Design the fork that holds a roller at the tip of a pushing rod. Take the rod's front shoulder as zero, forward positive.

From the shoulder, 9.5 mm across, an M6 nose sticks out 8 mm; its first 1.5 mm have no full thread. A shim, nominally 0.3 mm, lies on the shoulder and sets the fork's angle. The roller is 12.7 mm across and 4.76 wide, with its axis at 15.1. It must lead the fork at the front and at both sides, since a cam track wipes past. Its pin is 4 mm thick through one cheek and 3 mm through the other, where its tail is flared. A stop ring with an M11 x 1 bore, 5.7 long, goes round the rear end, flush with the shoulder.

The roller takes 890 N at rest and 1,440 N in a stall. Fitters remove the fork with a 9 mm spanner. It works indoors, unpainted. We build 1,000 a year.

Thread outside, thread inside and a fork in front: I turn it from 303 bar, mill flats and slot, and ream both cheeks in line.

The piece is 18.9 long. Its head, cut from a 12.4 diameter, is 8.8 wide for the 9 mm spanner and 10.2 high. The roller then stands out 2.25 in front and almost 2 at each side. Side flats that ended with the head, 10.4 from the front end, would leave only 1.7 mm between the roller and the M11 thread, and an ordinary 9 mm spanner is about 4 mm thick. So I run the two side flats on through the thread to 13.5, where the ring begins. That gives the spanner 4.8 mm, with 1.4 of wall left over the M6. The slot is 5.2 wide, which gives the roller 0.44 of end play, and 11 deep, which clears its back by 0.55.

That leaves cheeks of 2.5. Half of 890 N on the smaller hole is 445/(3 x 2.5) = 59 MPa, and 96 in a stall.

The rear end has M11 x 1 outside for the ring. Inside, the M6 starts behind a mouth 6.6 across and 1.6 deep, so the nose's run-out doesn't jam before the shim is clamped. The tapped hole opens into the slot.

The part in CadQuery (millimetres):

```python
"""Clevis, the fork. Screws onto the rod's nose; the tapped hole opens into the slot.

Z runs rearward from the fork's front end, which lies 19.2 in front of the rod's shoulder with the 0.3 shim. The roller's pin lies along Y.
"""

from math import radians, tan
import cadquery as cq

LEAD_IN = 0.3
TAP_DRILL = {2.5: 2.05, 3: 2.5, 4: 3.3, 5: 4.2, 6: 5}
NOSE_D = 6
CLEVIS_D, CLEVIS_L, CLEVIS_HEAD_L, CLEVIS_W, CLEVIS_H = 12.4, 18.9, 10.4, 8.8, 10.2
CLEVIS_THREAD_D = 11
CLEVIS_FLAT_L = 13.5  # the side flats run on to the ring, so that a 9 mm spanner goes in behind the roller
CLEVIS_SLOT_W, CLEVIS_SLOT_L = 5.2, 11
CLEVIS_MOUTH_D, CLEVIS_MOUTH_L, CLEVIS_THREAD_L, CLEVIS_DRILL_L = 6.6, 1.6, 10, 11.7  # the mouth clears the nose's run-out
ROLLER_Z = 4.1
PIN_D = 4
PIN_TAIL_D = 3


def half_section(points):
    """A lathe profile of (radius, z) points, to be revolved about Z."""
    return cq.Workplane("XZ").polyline(points).close()


head, thread, mouth, tapped, core = CLEVIS_D / 2, CLEVIS_THREAD_D / 2, CLEVIS_MOUTH_D / 2, NOSE_D / 2, TAP_DRILL[NOSE_D] / 2
step, end, floor = (CLEVIS_L - depth for depth in (CLEVIS_MOUTH_L, CLEVIS_THREAD_L, CLEVIS_DRILL_L))
clevis = half_section([(0, 0), (head, 0), (head, CLEVIS_HEAD_L - head + thread), (thread, CLEVIS_HEAD_L), (thread, CLEVIS_L - 0.6), (thread - 0.6, CLEVIS_L),
                       (mouth + LEAD_IN, CLEVIS_L), (mouth, CLEVIS_L - LEAD_IN), (mouth, step), (tapped, step), (tapped, end), (core, end), (core, floor),
                       (0, floor - core / tan(radians(70)))]).revolve(360, (0, 0), (0, 1))

around_head = cq.Workplane("XY").circle(CLEVIS_D).rect(CLEVIS_W, CLEVIS_H).extrude(CLEVIS_HEAD_L)
flats = cq.Workplane("XY").rarray(CLEVIS_W + CLEVIS_D, 1, 2, 1).rect(CLEVIS_D, CLEVIS_D).extrude(CLEVIS_FLAT_L)
slot = cq.Workplane("XY").rect(CLEVIS_D, CLEVIS_SLOT_W).extrude(CLEVIS_SLOT_L)
pin_axis = cq.Workplane("XZ", origin=(0, 0, ROLLER_Z))
pin_hole = pin_axis.circle(PIN_D / 2).extrude(-CLEVIS_D)
tail_hole = cq.Workplane("XZ", origin=(0, 0, ROLLER_Z)).circle(PIN_TAIL_D / 2).extrude(CLEVIS_D)

result = clevis.cut(around_head).cut(flats).cut(slot).cut(pin_hole).cut(tail_hole)
```
